Design the panel where cables enter an RF matching box. Seen from outside, x=0 and 430 are the end walls' outer faces, y=0 the base's outer face, y=124 the lid's inner face.

Sockets stand on parts behind and stay wired when the panel comes off. They show at: N jacks (171,58), (376,92), plug nuts 21 mm across; D-subs (215,52), (288,81), 12.5 x 53; power socket (251.5,52), 41; interlock socket (251.5,92), 17. An M5 earth screw sits at (376,24). Guards over the N plugs need M4 threads in the panel at (140,27), (140,90), (346,57) and (409,57).

M3 threads behind: base, y=11, x=26 to 404 every 63, and (215,93), (268,93); end walls, x=11 and 419, y=26 and 106; board partition (311,48), (311,104); jack bracket, x=345 and 397, y=81.5 and 102.5.

M3 lid screws pass 11 mm behind the outer face at the same seven x and must hold the panel captive. End-wall flanges fill x to 18 and from 412 under the lid, and to 16.5 and from 413.5 behind the panel's face.

RF crosses the seams; rooms 5-40 C; 400 a year.

Since the sockets stay behind, this panel has to clear them, brace the jack bracket, join the case electrically and carry the earth screw. It is 2 mm 5052-H32 aluminium, laser cut and folded, with a clear conductive coat for the seams.

Each socket gets a window. The N jacks have 25 mm holes, 2 mm clear all round a 21 mm plug nut. The D-subs have 19 x 61 mm, the power socket 42 mm and the interlock 19 mm. The narrowest webs between windows, either side of the power socket, are 6 mm.

Two 18 mm lips fold back under the lid, 281 and 92 mm long. They hold seven M3 press nuts for the lid screws, so the panel cannot come off before the lid. They start and end 2 mm clear of the end-wall flanges.

Nineteen countersunk M3 holes match the threads behind. The earth screw has an M5 press nut, as 2 mm is too thin to tap well. Four more M4 press nuts are left free for the plug guards.

The part in FreeCAD (millimetres):

```python
"""Connector panel."""

import FreeCAD as App
import Part
from FreeCAD import Vector
import math

X, Y, Z = Vector(1, 0, 0), Vector(0, 1, 0), Vector(0, 0, 1)


def corners(centre, wide, high):
    return [(centre[0] + i * wide / 2, centre[1] + j * high / 2) for i in (-1, 1) for j in (-1, 1)]


CLINCH_HOLE = {3: 4.2, 4: 5.4, 5: 6.4}
SUNK_HOLE, SUNK_HEAD = {3: 3.6, 4: 4.8}, {3: 6.3, 4: 7.5}  # M3 to ISO 7046, M4 with the small JIS head
LENGTH = 430
DEPTH = 124
SHEET, LIP = 2, 18
SEAM = 11
SEAM_X = [LENGTH / 2 + 63 * i for i in range(-3, 4)]
SEAM_Y = (26, 106)
PANEL_BASE = [(x, SEAM) for x in SEAM_X]
PANEL_WALL = [(x, y) for x in (SEAM, LENGTH - SEAM) for y in SEAM_Y]
PANEL_LIPS = [(20, 301), (318, 410)]
HF_JACK, LF_JACK, JACK_WINDOW = (171, 58), (376, 92), 25
INTERFACE, SERVICE, DSUB_WINDOW = (215, 52), (288, 81), (19, 61)
SUPPLY = (251.5, 52)
SUPPLY_WINDOW = 42
INTERLOCK = (SUPPLY[0], 92)
INTERLOCK_WINDOW = 19
EARTH_SCREW = (376, 24)
GUARD_NUTS = [(140, 27), (140, 90), (346, 57), (409, 57)]
PANEL_SUB = [(215, 93), (268, 93)]
PANEL_LF = corners((371, LF_JACK[1]), 52, 21)
DIVIDE_X = 311
PANEL_DIVIDE = [(DIVIDE_X, 48), (DIVIDE_X, 104)]


def holes(d, places, way=Z, depth=SHEET):
    return [Part.makeCylinder(d / 2, depth, Vector(*p), way * -1) for p in places]


def countersinks(size, places):
    hole, head = SUNK_HOLE[size] / 2, SUNK_HEAD[size] / 2
    sink = head - hole
    tools = []
    for x, y in places:
        cone = Part.makeCone(head, hole, sink, Vector(x, y, 0), Z * -1)
        shank = Part.makeCylinder(hole, SHEET - sink, Vector(x, y, -sink), Z * -1)
        tools.append(cone.fuse(shank))
    return tools


def outline(*parts):
    """A face inside lines (two points) and arcs (three points)."""
    edges = [(Part.LineSegment(*p) if len(p) == 2 else Part.Arc(*p)).toShape() for p in parts]
    return Part.Face(Part.Wire(edges))


def fold(start, end, height, t):
    """A bend at an inside radius of one thickness, and its leg."""
    def at(out, down):
        return Vector(start, DEPTH + out, -down)

    s = math.sqrt(0.5)
    section = outline(
        (at(-2 * t, 0), at(-2 * t + 2 * t * s, 2 * t - 2 * t * s), at(0, 2 * t)),
        (at(0, 2 * t), at(0, height)),
        (at(0, height), at(-t, height)),
        (at(-t, height), at(-t, 2 * t)),
        (at(-t, 2 * t), at(-2 * t + t * s, 2 * t - t * s), at(-2 * t, t)),
        (at(-2 * t, t), at(-2 * t, 0)),
    )
    return section.extrude(X * (end - start))


def notch(start, end):
    """The room for a fold, with a round-ended relief at each end."""
    root, edge, r = DEPTH - 2 * SHEET, DEPTH + SHEET, SHEET / 2

    def at(x, y):
        return Vector(x, y, -2 * SHEET)

    section = outline(
        (at(start - SHEET, edge), at(start - SHEET, root)),
        (at(start - SHEET, root), at(start - r, root - r), at(start, root)),
        (at(start, root), at(end, root)),
        (at(end, root), at(end + r, root - r), at(end + SHEET, root)),
        (at(end + SHEET, root), at(end + SHEET, edge)),
        (at(end + SHEET, edge), at(start - SHEET, edge)),
    )
    return section.extrude(Z * (3 * SHEET))


panel = Part.makeBox(LENGTH, DEPTH, SHEET, Vector(0, 0, -SHEET))

windows = holes(JACK_WINDOW, [HF_JACK, LF_JACK])
windows += holes(SUPPLY_WINDOW, [SUPPLY])
windows += holes(INTERLOCK_WINDOW, [INTERLOCK])
for x, y in (INTERFACE, SERVICE):
    wide, high = DSUB_WINDOW
    windows.append(Part.makeBox(wide, high, SHEET, Vector(x - wide / 2, y - high / 2, -SHEET)))
panel = panel.cut(windows)

for start, end in PANEL_LIPS:
    panel = panel.cut(notch(start, end))
    panel = panel.fuse(fold(start, end, LIP, SHEET))
panel = panel.removeSplitter()

panel = panel.cut(holes(CLINCH_HOLE[3], [(x, DEPTH, -SEAM) for x in SEAM_X], Y))
panel = panel.cut(holes(CLINCH_HOLE[4], GUARD_NUTS))
panel = panel.cut(holes(CLINCH_HOLE[5], [EARTH_SCREW]))
panel = panel.cut(countersinks(3, PANEL_BASE + PANEL_WALL + PANEL_SUB + PANEL_DIVIDE + PANEL_LF))

result = panel
Part.show(result)
```
